A hand-pushed glass lifter has a low horizontal leg running forward from its mast to the front axle. This piece carries the leg from the mast joint.

- Datum: centre of the front face of a vertical steel joint plate, 120 wide x 150 high, with M12 screws 45 either side of the middle.
- The leg is 80 high x 60 wide x 5 tube. Its axis is 245 below the datum, and its rear end is mitred at 24 degrees, with the axes meeting 221 ahead of the plate.
- Both joints are welded.
- The front axle pushes up with 2.45 kN, 1,248 ahead of the plate, and this load comes and goes at every lift.
- Indoor use, painted. 60 a year.

The load gives 2.45 x 1.248 = 3.06 kN m at the plate, repeated at every lift, so the upper weld takes the largest moment. A straight length of rectangular tube joins the two points at 48 degrees and needs only two saw cuts: 48 degrees at the plate and 24 at the leg, matching the leg's own mitre.

The outside is 80 x 60, so its faces run flush into the leg. The wall is 8 mm, which gives a section modulus of 36 cm³ and 85 MPa. The leg's own 5 mm wall would see 118 MPa here, too much for my liking in a butt weld loaded this often. The lower weld is still the harder worked of the two: 2.45 x 1.027 = 2.52 kN m puts 97 MPa in the leg's 5 mm wall, so it governs, and must be welded through that whole wall.

Cut at 48 degrees, the tube's end is about 120 high and 60 wide. It fits on the 150 high plate and between the screws. S355 welds well and comes as stock tube.

The model, in FreeCAD:

```python
"""Leg drop. The origin is the datum on the joint plate; z runs down the tube's axis to the leg, and x points to the tube's upper side."""

import math
import FreeCAD as App
import Part
from FreeCAD import Vector

DROP_TUBE = (80, 60, 8, 12)
LEG_Z = 145
DROP_ANGLE = 48
LEG_PLATE_Z = 390
DROP_LENGTH = (LEG_PLATE_Z - LEG_Z) / math.sin(math.radians(DROP_ANGLE))
section = DROP_TUBE
length = DROP_LENGTH
start = -DROP_ANGLE
end = -DROP_ANGLE / 2

high, wide, wall, radius = section


def rounded_bar(x, y, r):
    bar = Part.makeBox(x, y, length + 2 * high, Vector(-x / 2, -y / 2, -high))
    return bar.makeFillet(r, [e for e in bar.Edges if e.BoundBox.ZLength > high])


tube = rounded_bar(high, wide, radius).cut(
    rounded_bar(high - 2 * wall, wide - 2 * wall, radius - wall)
)

# Side view between the two mitres, wider than the tube
start_rise = high * math.tan(math.radians(start))
end_rise = high * math.tan(math.radians(end))
side = Part.Face(Part.makePolygon([
    Vector(-high, -wide, -start_rise),
    Vector(high, -wide, start_rise),
    Vector(high, -wide, length + end_rise),
    Vector(-high, -wide, length - end_rise),
    Vector(-high, -wide, -start_rise),
]))
tube = tube.common(side.extrude(Vector(0, 2 * wide, 0)))

result = tube
Part.show(result)
```
